The lower end of a robot's spring balancer pulls on a fixed pin with up to 29 kN and rocks about it at every cycle, 400 robots a year, in dust and wash water. This part holds the pin's self-aligning bearing (40 × 80 × 23 mm), a 55 × 72 × 8 mm seal on the side toward the robot and a pressed 80 mm cap on the other; with the eye's mid-plane as datum, the bearing lies from 12 mm on the seal side to 11 mm on the cap side, and the pin's 78 mm collar begins at 27 mm on the seal side. The balancer's drawbar, 80 mm across, ends 66 mm from the pin's axis and has an M60 × 2 thread 44 mm deep inside.

Eye and stud are one sand casting in ductile iron, so no weld or extra joint lies in the pull. The eye is bored on the mill, and the stud is then turned and threaded.

The eye has a radius of 62.5 mm and is 50 mm wide, which leaves 2 mm to the pin's collar. Its sides hold about 2,170 mm², so 29 kN gives 13 MPa. The bore is 80 mm from the cap side down to a shoulder that stops the bearing, and 72 mm beyond it for the seal.

The drawbar's end is only 3.5 mm beyond the eye's rim, so there is no room for a shank. The casting flares at once to an 80 mm shoulder that meets the drawbar's end face. The M60 stud behind it is 42 mm long and stops short of the thread's bottom, so the shoulder seats first. A relief 57 mm across lets the thread run out; the pull there is 11 MPa. Chamfered at its foot like a free edge, the relief would end at the shoulder in a sharp notch 0.5 mm deep, where a pull that rises and falls at every cycle can start a crack. So it runs into the shoulder with a radius of 1 mm; it is 59 mm across there and clears the drawbar's mouth, which is chamfered to 61 mm.

CAD program (build123d, mm):

```python
"""Balancer eye."""

import math
from collections import namedtuple
from functools import cache
from build123d import *

Eye = namedtuple("Eye", "x y r")  # in an outline: an arc about this point; a plain (x, y, r) is a corner rounded by r
Seat = namedtuple("Seat", "name x y d mouth floor lead on long wide", defaults=(1, Plane.XY, 0, 0))  # a milled bore or face
Turning = namedtuple("Turning", "start outside inside threads edge roots", defaults=((), (), 0.5, ()))  # steps (diameter, up to z) from start; roots: shoulders (z, radius)
Ring = namedtuple("Ring", "bore d width")
STOCK, DRAFT = 4, 2
COUNTERSINK = 0.5  # breaks the mouth of a hole that stays open in a flat face
SEAT_FIT = 0.03  # a bearing's seat is this much under its outer ring: N7
PITCH = {3: 0.5, 4: 0.7, 5: 0.8, 6: 1, 8: 1.25, 10: 1.5, 12: 1.75, 16: 2, 20: 2.5, 24: 3, 40: 1.5, 60: 2, 70: 2, 208: 3}
CLEAR = {3: 3.4, 4: 4.5, 5: 5.5, 6: 6.6, 8: 9, 10: 11, 12: 13.5, 16: 17.5, 20: 22, 24: 30}
EYE_BEARING = Ring(40, 80, 23)
EYE_SEAL = Ring(55, 72, 8)
EYE_R = 62.5
EYE_HALF = 25
EYE_STAND = 30
PIN_COLLAR = 18
BAR_D = 80
BAR_SHOULDER = 66


def outline(points, inset=0.0):
    """The face inside corners and eyes, which are listed anticlockwise."""
    spots = [(Vector(p[0], p[1]), p.r if isinstance(p, Eye) else 0) for p in points]
    out = [(b - a).normalized().rotate(Axis.Z, -math.degrees(math.acos((ra - rb) / (b - a).length))) for (a, ra), (b, rb) in zip(spots, spots[1:] + spots[:1])]
    arcs = []
    for point, (centre, radius), before, after in zip(points, spots, out[-1:] + out, out):
        if not radius:
            radius = math.copysign(point[2], before.cross(after).Z)
            centre -= (before + after) * (radius / (1 + before.dot(after)))
        arcs.append(Edge.make_tangent_arc(centre + before * (radius - inset), before.rotate(Axis.Z, 90), centre + after * (radius - inset)))
    return Face(Wire([edge for arc, following in zip(arcs, arcs[1:] + arcs[:1]) for edge in (arc, Edge.make_line(arc @ 1, following @ 0))]))


def oblong(x0, x1, y0, y1, r):
    return [(x0, y0, r), (x1, y0, r), (x1, y1, r), (x0, y1, r)]


def slab(points, z0, z1, edge=0.0, draft=DRAFT, on=Plane.XY):
    """An outline drawn from z0 to z1 with draft, its far edge rounded."""
    with BuildPart() as part:
        extrude(Pos(0, 0, z0) * outline(points), abs(z1 - z0), dir=(0, 0, 1), taper=draft)
        if edge:
            fillet(part.faces().sort_by(Axis.Z)[-1].edges(), edge)
    return on.location * (part.part if z1 > z0 else part.part.mirror(Plane.XY.offset(z0)))


def boss(at, radius, z0, z1, edge=0.0, draft=DRAFT, on=Plane.XY):
    """A round boss that grows from z0 to z1."""
    with BuildPart() as part:
        with Locations(Plane((*at[:2], z0), x_dir=(1, 0, 0), z_dir=(0, 0, z1 - z0))):
            Cone(radius, radius - abs(z1 - z0) * math.tan(math.radians(draft)), abs(z1 - z0), align=(Align.CENTER, Align.CENTER, Align.MIN))
        if edge:
            fillet(part.edges().filter_by(GeomType.CIRCLE).sort_by(SortBy.RADIUS)[0], edge)
    return on.location * part.part


def lathed(points, radius=0.0):
    """The solid of revolution of (r, z) points about Z; radius rounds the corners between its ends."""
    with BuildPart() as part:
        with BuildSketch(Plane.XZ) as section:
            Polygon(*points, align=None)
            if radius:
                low, high = min(z for _, z in points), max(z for _, z in points)
                fillet([v for v in section.vertices() if v.X > 0 and low + 0.01 < v.Y < high - 0.01], radius)
        revolve(axis=Axis.Z)
    return part.part


def faced(name, at, d, z, side=1, on=Plane.XY, long=0, wide=0, stock=STOCK):
    """A face at z that is milled from that side."""
    return Seat(name, *at[:2], d, z + side * (stock + 1), z, 0, on, long, wide)


def seat_room(seat):
    """What the cutter takes out, with the lead-in chamfer at the mouth."""
    r, depth = seat.d / 2, abs(seat.mouth - seat.floor)
    if seat.long or seat.wide:
        room = slab(oblong(-seat.long / 2, seat.long / 2, -seat.wide / 2, seat.wide / 2, r), 0, depth, draft=0)
    else:
        room = lathed([(0, 0), (r, 0), *([(r, depth - seat.lead)] if seat.lead else []), (r + seat.lead, depth), (0, depth)])
    return seat.on.location * Plane((seat.x, seat.y, seat.floor), x_dir=(1, 0, 0), z_dir=(0, 0, seat.mouth - seat.floor)).location * room


def hole_room(hole):
    """A drilled hole with its point; a thread is plain, at its major diameter."""
    r = hole.d / 2
    wall = [(hole.tap / 2, -1), (hole.tap / 2, hole.thread), (r, hole.thread)] if hole.tap else [(r, -1)]
    if hole.sink:
        wall[:1] = [(hole.sink / 2 + 1, -1), (hole.sink / 2 - COUNTERSINK, COUNTERSINK)]
    return Plane(hole.at, z_dir=hole.along).location * lathed([(0, -1), *wall, (r, hole.depth), (0, hole.depth + 0.6 * r)])


def machine(seats=(), holes=()):
    """Cuts seats and holes in the part that is being built."""
    for rooms in ([seat_room(seat) for seat in seats], [hole_room(hole) for hole in holes]):
        if rooms:
            add(rooms, mode=Mode.SUBTRACT, clean=False)


EYE_SHOULDER = PIN_COLLAR - EYE_STAND
EYE_SEATS = [faced("cap face", (0, 0), 116, EYE_HALF, stock=3), Seat("bearing seat N7", 0, 0, EYE_BEARING.d - SEAT_FIT, EYE_HALF, EYE_SHOULDER),
             Seat("seal seat H8", 0, 0, EYE_SEAL.d, EYE_SHOULDER, -EYE_HALF - 1, 0.5), faced("back face", (0, 0), 116, -EYE_HALF, -1, stock=3)]


def eye_body(shank):
    with BuildPart() as part:
        add(slab([Eye(0, 0, EYE_R), *shank], 0, EYE_HALF - 2, 7, 3))
        add(boss((0, 0), 53, 10, EYE_HALF + 3))
        mirror(about=Plane.XY)
    return part.part


def is_groove(steps, k):
    return 0 < k < len(steps) - 1 and steps[k - 1][0] == steps[k + 1][0] > steps[k][0] and steps[k][1] - steps[k - 1][1] < 16


def step_line(piece, way):
    """The (r, z) corners of a turned piece's outside (way 1) or bore (way -1); all edges but a groove's are chamfered."""
    steps = piece.outside if way > 0 else piece.inside or [(0, piece.outside[-1][1])]
    line = []
    for k, (d, z1) in enumerate(steps):
        z0 = steps[k - 1][1] if k else piece.start
        edge = 0.7 * PITCH[d] if (way, k) in piece.threads and way > 0 else piece.edge
        for z, inward, other in ((z0, 1, k - 1), (z1, -1, k + 1)):
            drop = way * (d - steps[other][0]) / 2 if 0 <= other < len(steps) else math.inf
            line += [(d / 2 - way * edge, z), (d / 2, z + inward * edge)][::inward] if d > CLEAR[10] and drop > edge and not is_groove(steps, other) else [(d / 2, z)]
    return line


def turned(piece, holes=(), seats=()):
    with BuildPart() as part:
        with BuildSketch(Plane.XZ) as section:
            Polygon(*step_line(piece, 1), *step_line(piece, -1)[::-1], align=None)
            for z, radius in piece.roots:
                fillet(section.vertices().filter_by_position(Axis.Y, z - 0.01, z + 0.01).sort_by(Axis.X)[0], radius)
        revolve(axis=Axis.Z)
        machine(seats, holes)
    return part.part


def relief(size):
    return size - 1.5 * PITCH[size]


OUT = 1
EYE_STUD = Turning(BAR_SHOULDER - 1, [(relief(60), BAR_SHOULDER + 4), (60, BAR_SHOULDER + 42)], threads=[(OUT, 1)])  # starts inside the casting, which buries the chamfer of its foot


@cache
def balancer_eye_body():
    with BuildPart() as part:
        add(eye_body([(BAR_SHOULDER - 2, -28, 12), (BAR_SHOULDER - 2, 28, 12)]))
        add(Plane.YZ.location * lathed([(0, 56), (21, 56), (BAR_D / 2, 62), (BAR_D / 2, BAR_SHOULDER), (0, BAR_SHOULDER)]))
    return part.part


@cache
def make_balancer_eye():
    with BuildPart() as part:
        add([balancer_eye_body(), Plane.YZ.location * turned(EYE_STUD)])
        root = part.edges().filter_by(GeomType.CIRCLE).filter_by_position(Axis.X, BAR_SHOULDER - 0.01, BAR_SHOULDER + 0.01).sort_by(SortBy.RADIUS)[0]
        fillet(root, 1)  # where the relief meets the shoulder, in the line of the pull
        machine(EYE_SEATS)
    return part.part


result = make_balancer_eye()
```
